Needed: 1,600 a year of a sprung pin that, with three others, holds up a punch tool and sinks with it at each hit. Heights are from the top face of the block that houses it.

- Pocket: 15 H10, hardened but not ground, floor at −40 with a 0.75 mm corner radius. An 11 mm recess in the middle of the floor seats the spring.
- Rest position: top at +18. The tool's flange pushes it flush, and it must sink a little further before it meets the floor.
- Upper stop: an M5 countersunk screw parallel to the pocket, 11.36 mm from its axis. The head has a 90° cone, 11.2 mm across at its sharp edge, a 10 mm rim, and its top at −0.2.
- Spring: outside diameter 9.3, wire 1.1, free length 86, solid 31.9, rate 1.0 N/mm, foot at −42. It must push with 25 N or more at rest and needs guiding against buckling.
- 10 million hits in oil mist; the spring should be oilable with the pin in place.

The spring sets the layout: 86 mm of 9.3 mm coil would buckle on its own, so the pin is a hollow sleeve over it. It is turned and drilled from 42CrMo4 bar, then hardened against wear from the pocket and the stop.

A length of 39.5 mm lets it sink 0.5 mm below flush. The 9.7 mm bore ends under a 1.5 mm cap, so the spring is 58.5 mm long at rest and pushes with 27.5 N. At the bottom it is still 8.1 mm clear of solid.

The stem is 11.5 mm across. That leaves 0.9 mm of wall, ample for 46 N, and 0.6 mm to the screw's head. The collar, 14.85 mm across and 20.8 mm long, has enough play to run unground in the pocket. Its 1.2 mm chamfer at 45° lies on the screw's cone at the top of the stroke, with 1.07 mm of overlap. A 5 mm hole in the cap admits oil.

CAD program (build123d, mm):

```python
"""Lifter. z = 0 is its foot, which at rest is 21.5 mm below the block's top face; +z is up."""

from build123d import *

FLANGE_H = 44
EDGE, BREAK = 0.5, 0.3  # lead-in chamfers, and broken edges
LIFTER_CIRCLE, LIFTER_ANGLES = 109, (30, 136, -136, -30)
POCKET_D = 15
POCKET_DEPTH = 40
SCREW_CIRCLE, SCREW_ANGLES = 105, (18, 124, -124, -18)
HEAD_CONE_D = 11.2
HEAD_SUNK = 0.2
SINK_D = HEAD_CONE_D + 2 * HEAD_SUNK
STEM_D, VENT_D, PROUD = 11.5, 5, 18
OVERTRAVEL = 0.5  # it can sink below flush, so the ram's force lands on the block that houses it
LIFTER_L = POCKET_DEPTH - OVERTRAVEL
COLLAR_D, COLLAR_CHAMFER = POCKET_D - 0.15, 1.2  # slides in the pocket, with play enough to leave both unground
SPRING_BORE_D, CAP_T = 9.7, 1.5  # guides and seats the spring


def on_circle(diameter, angles, z=0):
    return [Vector(diameter / 2, 0, z).rotate(Axis.Z, angle) for angle in angles]


POCKETS = on_circle(LIFTER_CIRCLE, LIFTER_ANGLES, FLANGE_H)
SCREWS = on_circle(SCREW_CIRCLE, SCREW_ANGLES, FLANGE_H)
COLLAR_L = LIFTER_L - PROUD + COLLAR_CHAMFER - (SINK_D + COLLAR_D) / 2 + (POCKETS[0] - SCREWS[0]).length
UP = (Align.CENTER, Align.CENTER, Align.MIN)


def rims(part, diameter, z):
    circles = part.edges().filter_by(GeomType.CIRCLE).filter_by_position(Axis.Z, z - 0.01, z + 0.01)
    return [edge for edge in circles if abs(2 * edge.radius - diameter) < 0.01]


with BuildPart() as lifter:
    Cylinder(COLLAR_D / 2, COLLAR_L, align=UP)
    chamfer(lifter.edges().filter_by(GeomType.CIRCLE), COLLAR_CHAMFER)
    Cylinder(STEM_D / 2, LIFTER_L, align=UP)
    Cylinder(SPRING_BORE_D / 2, LIFTER_L - CAP_T, align=UP, mode=Mode.SUBTRACT)
    Hole(VENT_D / 2)
    chamfer(rims(lifter, SPRING_BORE_D, 0), EDGE)
    chamfer(lifter.edges().group_by(Axis.Z)[-1], BREAK)

result = lifter.part
```
